- Braces the corner between a humanoid robot's upright pelvis plate and the level floor plate of its trunk, so that the trunk can't nod.
- Datum: the corner where the pelvis plate's front face meets the floor plate's underside, in the robot's middle plane.
- Pelvis plate: 12 mm thick, with 6.6 mm holes 25, 65 and 100 below the datum. The plate ends 160 below.
- Floor plate: 10 mm thick, with 6.6 mm holes 32, 72 and 112 ahead of it. The plate ends 142 ahead.
- Cable bundles hang 7 mm to each side of the middle plane.
- Worst load: a pitching moment of 380 N m, when both hips pull at their peak.
- Dry, indoors. 600 a year.

A pitching moment in one plane suits a flat triangular frame. The cables allow 14 mm across, and 12 mm keeps 1 mm free at each side.

It runs 128 mm forward and 115 mm down, past the outermost screws. If the trunk pitches forward, the frame turns on its lower end, and the top screw in the pelvis plate carries most: 380,000 × 90 / (90² + 50² + 15²) = 3.2 kN. That is well within an M6's preload.

The two edges along the plates are 22 mm deep, so the tapped holes end inside solid metal. The sloping strut is 18 mm wide and lies about 93 mm from the corner. It sees 380 / 0.093 = 4.1 kN, or 19 MPa, so 6061 is ample.

The triangle between them is cut out to save mass, with 7 mm corners for a stout cutter. At 600 a year it is milled from a block and anodised.

The model, in OpenSCAD:

```openscad
// Keel. The brief's datum lies at (0, 92, 965); y points backward and z up.

$fn = 96;
eps = 0.01;

PITCH = 1;  // M6
FLOOR = 965;
PELVIS = 92;
KEEL = 6;
KEEL_BACK = [865, 900, 940];
KEEL_TOP = [-20, 20, 60];

function unit(v) = v / norm(v);

// The points of a corner p between a and b, rounded to radius r.
function bend(a, p, b, r) =
    let (
        u = unit(a - p),
        v = unit(b - p),
        half = acos(u * v) / 2,
        centre = p + unit(u + v) * r / sin(half),
        start = p + u * r / tan(half) - centre,
        from = atan2(start[1], start[0]),
        sweep = (cross(u, v) < 0 ? 1 : -1) * (180 - 2 * half),
        steps = ceil($fn * abs(sweep) / 360)
    )
    [for (i = [0 : steps])
        let (t = from + sweep * i / steps)
        centre + r * [cos(t), sin(t)]];

// A polygon; a corner [u, v, r] is rounded.
module outline(corners) {
    n = len(corners);
    points = [for (c = corners) [c[0], c[1]]];
    polygon([
        for (k = [0 : n - 1])
            each len(corners[k]) == 3
                ? bend(points[(k + n - 1) % n], points[k], points[(k + 1) % n], corners[k][2])
                : [points[k]]
    ]);
}

// A sketch in y, z drawn along X.
module prism(lo, hi) {
    translate([lo, 0, 0])
        rotate([90, 0, 90])
            linear_extrude(hi - lo)
                children();
}

// A thread along +z, at its major diameter; it is drilled two pitches deeper.
module tapped(m, depth) {
    translate([0, 0, -eps]) {
        cylinder(d = m, h = depth + eps);
        cylinder(d = m - PITCH, h = depth + 2 * PITCH + eps);
    }
}

difference() {
    prism(-KEEL, KEEL)
        outline([[PELVIS, 850], [PELVIS, FLOOR], [-36, FLOOR], [-36, 942, 8], [68, 850, 8]]);

    prism(-KEEL - eps, KEEL + eps)
        outline([[70, 872, 7], [70, 943, 7], [-10, 943, 7]]);

    for (z = KEEL_BACK)
        translate([0, PELVIS, z])
            rotate([90, 0, 0])
                tapped(6, 14);

    for (y = KEEL_TOP)
        translate([0, y, FLOOR])
            rotate([180, 0, 0])
                tapped(6, 12);
}
```
